- Holds a condenser with its fan, about 1.6 kg together, above the floor of a closed housing.
- Datum: the floor's top is z 0, the rear wall's inner face is y 0 (positive forward), the condenser's middle is x 0 (positive to the right, seen from the front).
- Condenser underside at z 99.5, with feet 199 wide from y 1.5 to 54.5. M4 screws from above at x ±91.7, y 11.5 and 45.5.
- Floor: M4 screws from below at x ±70, y 69.5.
- Rear wall: M4 screws from behind at x ±70, z 69.5. The wall ends at z 94.5.
- A copper coil, 52 diameter and 36 high, stands upright in front, its axis at x -44.7, y 83.5 and its middle at z 65. It needs a face to be tied to.
- The fan hangs forward of the feet and shakes slightly.
- Warm, occasionally damp air; never seen by the user.
- 300 a year.

The fan's weight hangs forward, so a stand fixed only to the floor would nod. I fix it to the floor and to the rear wall, and each stops the other from swinging.

One strip of 1.5 mm sheet, 199.4 mm wide, does it with three bends: a 40 mm flange against the wall, a shelf under the condenser, a leg down to the floor and a foot turned forward. The leg's front face stands 57.5 mm from the wall. That touches the back of the coil, and two 3.4 mm holes take a cable tie round it.

Loose nuts under the shelf and behind the leg would be hard to reach with a spanner. The sheet therefore has eight 5.4 mm holes for clinch nuts.

Galvanised DX51D needs no paint in a place nobody sees, and its bare zinc gives the screws an earth contact. Laser and press brake need no tool of their own at 300 a year.

The part in build123d (millimetres):

```python
"""Condenser stand, drawn in its place in the housing.

Here the condenser's middle is at x 104.7, the rear wall's inner face at y 578.5
and the floor's top at z 21.5; y runs backward, against the brief's.
"""

from build123d import *

D = 580
T = 1.5
FLOOR_Z = 20  # fingers reach under the floor to carry it
LEDGE = 22
CLEAR = {3: 3.4, 4: 4.5, 5: 5.5, 6: 6.6}
CLINCH = {3: (4.2, 6.3, 1.5), 4: (5.4, 7.9, 2), 5: (6.4, 8.7, 2)}  # shank, body, height
INSIDE_Z = FLOOR_Z + T
LINE_R = 12.5
CAPILLARY_D = 2
LOOP_X = 60
LOOP_Z = 70
LOOP_PITCH = 2.5
LOOPS = 13.5
STRAP_T = 1
FINS = 60
FIN_T = 0.2
FIN_PITCH = 2.8
PASSES = 6
CORE_X = 22
CORE_Z = 197
CORE_L, CORE_H = (FINS - 1) * FIN_PITCH + FIN_T, PASSES * 2 * LINE_R
FAN_X = CORE_X + CORE_L / 2
CASE_T = 1
CASE_FOOT = 16
CASE_W = CORE_L + 2 * CASE_T
CASE_H = CORE_H + 2 * CASE_T
STAND_Y, STAND_Z, STAND_FLANGE = 521, CORE_Z - CASE_H / 2, 40


def places(axis, points):
    return [Location(Plane(p, z_dir=axis)) for p in points]


UP = (0, 0, 1)
DOWN = (0, 0, -1)
BACK = (0, 1, 0)
STAND_SCREWS = [p for way, y, z in ((DOWN, STAND_Y - 12, FLOOR_Z), (BACK, D, STAND_Z - 30)) for p in places(way, [(FAN_X + s * 70, y, z) for s in (-1, 1)])]
CONDENSER_SCREWS = places(UP, [(FAN_X + s * (CASE_W + CASE_FOOT) / 2, y, STAND_Z + CASE_T) for s in (-1, 1) for y in (533, 567)])
STAND = [(D - T, STAND_Z - STAND_FLANGE), (D - T, STAND_Z, 2 * T), (STAND_Y, STAND_Z, 2 * T), (STAND_Y, INSIDE_Z + T, T), (STAND_Y - LEDGE, INSIDE_Z + T)]
LOOP_TOP = LOOP_Z + LOOPS * LOOP_PITCH
STRAP_Z = (LOOP_Z - (CAPILLARY_D + STRAP_T) / 2, LOOP_TOP - LOOP_PITCH / 2 + (CAPILLARY_D + STRAP_T) / 2)


def outline(corners):
    """A face through corners (u, v) or (u, v, radius)."""
    with BuildSketch() as sketch:
        Polygon(*[c[:2] for c in corners], align=None)
        for u, v, radius in (c for c in corners if c[2:]):
            fillet(sketch.vertices().sort_by_distance((u, v, 0))[0], radius)
    return sketch.sketch


def inset(corners, t=T):
    """The corners of a section's inner face."""
    ways = [(Vector(b[:2]) - Vector(a[:2])).normalized() for a, b in zip(corners, corners[1:])]
    inner = []
    for corner, a, b in zip(corners, ways[:1] + ways, ways + ways[-1:]):
        p = Vector(corner[:2]) + Vector(UP).cross(a + b) * t / (1 + a.dot(b))
        inner.append((p.X, p.Y, *[r - t if a.cross(b).Z > 0 else r + t for r in corner[2:]]))
    return inner


def section(corners, t=T):
    return outline(corners + inset(corners, t)[::-1])


def pierce(spots, d):
    with Locations(*spots):
        Cylinder(d / 2, 12, mode=Mode.SUBTRACT)


with BuildPart() as stand:
    with BuildSketch(Plane.YZ.offset(FAN_X)):
        add(section(STAND))
    extrude(amount=CASE_W / 2 + CASE_FOOT, both=True)
    pierce(STAND_SCREWS + CONDENSER_SCREWS, CLINCH[4][0])
    pierce(places(BACK, [(LOOP_X, STAND_Y, z) for z in STRAP_Z]), CLEAR[3])

result = stand.part
```
